Inside a pool robot's debris basket, a silicone flap covers the intake and swings up in the stream. One long edge of it must be held down. This part does the holding.

In mm, from the middle screw hole on the flap's seat:
- The flap is 204 long and 1.2 thick. It reaches 6 behind the line of holes, and its stiffening ribs begin 7.5 in front of it.
- The flap has three 5.6 holes, 80 apart. Under them, level with the seat, stand basket bosses for 2.9 screws.
- The flap opens by 60° and must bend freely in front of the bar.
- The screws must not crush or cut the silicone.
- Pull on the held edge: 16 N at most, from water standing on the flap.
- Wet, chlorinated, knocked by debris.
- 20,000 a year.

Screws alone would pull through soft silicone, so a bar spreads their grip along the edge. It is injection moulded in PP, which pool water doesn't harm.

The bar is 196 mm long, 9 mm wide and 2 mm thick. It ends 4.5 mm in front of the screws, which leaves 3 mm of bare silicone before the ribs as a hinge.

Three collars, 5.4 mm across, pass through the flap's holes and stand on the bosses. They are 1 mm high against the flap's 1.2 mm, so the silicone is squeezed by 0.2 mm and no more, however hard the screws are driven. They also locate the flap, so that it doesn't hang on the screw threads. The screws pass through 3.2 mm holes.

Between screws 80 mm apart, so thin a bar bows a little and the squeeze fades. It only has to keep the edge down there, and the 16 N is shared by three collars.

The model, in build123d:

```python
"""Flap bar. It holds the intake flap's edge; its collars stand on the basket's bosses, at z = 0, and limit the squeeze."""

import math
from build123d import *

THROAT_X = 80
THROAT_SIZE = (30, 190)
SLEEVE = (5.6, 8)
FLAP_SCREW_PITCH = 80
FLAP_HOLE, FLAP_BAR, FLAP_SQUEEZED = 5.6, (9, 196, 2), 1
SCREW = {2.9: (2.3, 3.2, 6.2), 3.5: (2.7, 3.9, 7.4), 4.2: (3.3, 4.6, 8.6), 4.8: (3.8, 5.2, 9.8)}
CUT = Mode.SUBTRACT


def slope(degrees):
    return math.tan(math.radians(degrees))


class Peg(BasePartObject):
    """A round boss or hole along z, from z0, where it is d across, to z1, toward which it widens by draft."""

    def __init__(self, d, z0, z1, draft=0, mode=Mode.ADD):
        super().__init__(peg(d, z0, z1, draft), mode=mode)


class Rib(BasePartObject):
    """A rib, block or pocket along z, from z0, where it is a by b with corners r, to z1, toward which it widens by draft."""

    def __init__(self, a, b, z0, z1, draft=0, r=0, mode=Mode.ADD):
        super().__init__(block(a, b, z0, z1, draft, r), mode=mode)


def outline(points, grow=0):
    """A face through corners (u, v) or (u, v, radius), grown all round."""
    face = Face(Wire.make_polygon([p[:2] for p in points]))
    face = face if face.normal_at().Z > 0 else Face(Wire.make_polygon([p[:2] for p in points[::-1]]))
    for u, v, *r in points:
        if r and r[0]:
            face = face.fillet_2d(r[0], [face.vertices().sort_by_distance((u, v, 0))[0]])
    return Face(face.outer_wire().offset_2d(grow, kind=Kind.INTERSECTION)) if grow else face


def oblong(a, b, r=0):
    return outline([(i * a / 2, j * b / 2, r) for i, j in ((1, 1), (-1, 1), (-1, -1), (1, -1))])


def drawn(face, z0, z1, draft=0):
    """The face at z0, drawn to z1, toward which it widens by draft."""
    face, high = face if face.normal_at().Z > 0 else -face, abs(z1 - z0)
    if not draft:
        return Pos(0, 0, min(z0, z1)) * Solid.extrude(face, (0, 0, high))
    if draft > 0:
        return drawn(Face(face.outer_wire().offset_2d(high * slope(draft), kind=Kind.INTERSECTION)), z1, z0, -draft)
    solid = Solid.extrude_taper(face, (0, 0, high), -draft)
    return Pos(0, 0, z0) * (solid if z1 > z0 else solid.mirror(Plane.XY))


def peg(d, z0, z1, draft=0):
    base, high = Plane((0, 0, z0), z_dir=(0, 0, z1 - z0)), abs(z1 - z0)
    return Solid.make_cone(d / 2, d / 2 + high * slope(draft), high, base) if draft else Solid.make_cylinder(d / 2, high, base)


def block(a, b, z0, z1, draft=0, r=0):
    return drawn(oblong(a, b, r), z0, z1, draft)


def flap_screws():
    return [(THROAT_X - THROAT_SIZE[0] / 2 - SLEEVE[1] - 2, k * FLAP_SCREW_PITCH) for k in (-1, 0, 1)]


a, b, t = FLAP_BAR
with BuildPart() as bar:
    Rib(a, b, FLAP_SQUEEZED, FLAP_SQUEEZED + t, r=2)
    with Locations(*((0, y) for _, y in flap_screws())):
        Peg(FLAP_HOLE - 0.2, 0, FLAP_SQUEEZED)
        Peg(SCREW[2.9][1], 0, FLAP_SQUEEZED + t, mode=CUT)

result = bar.part
```
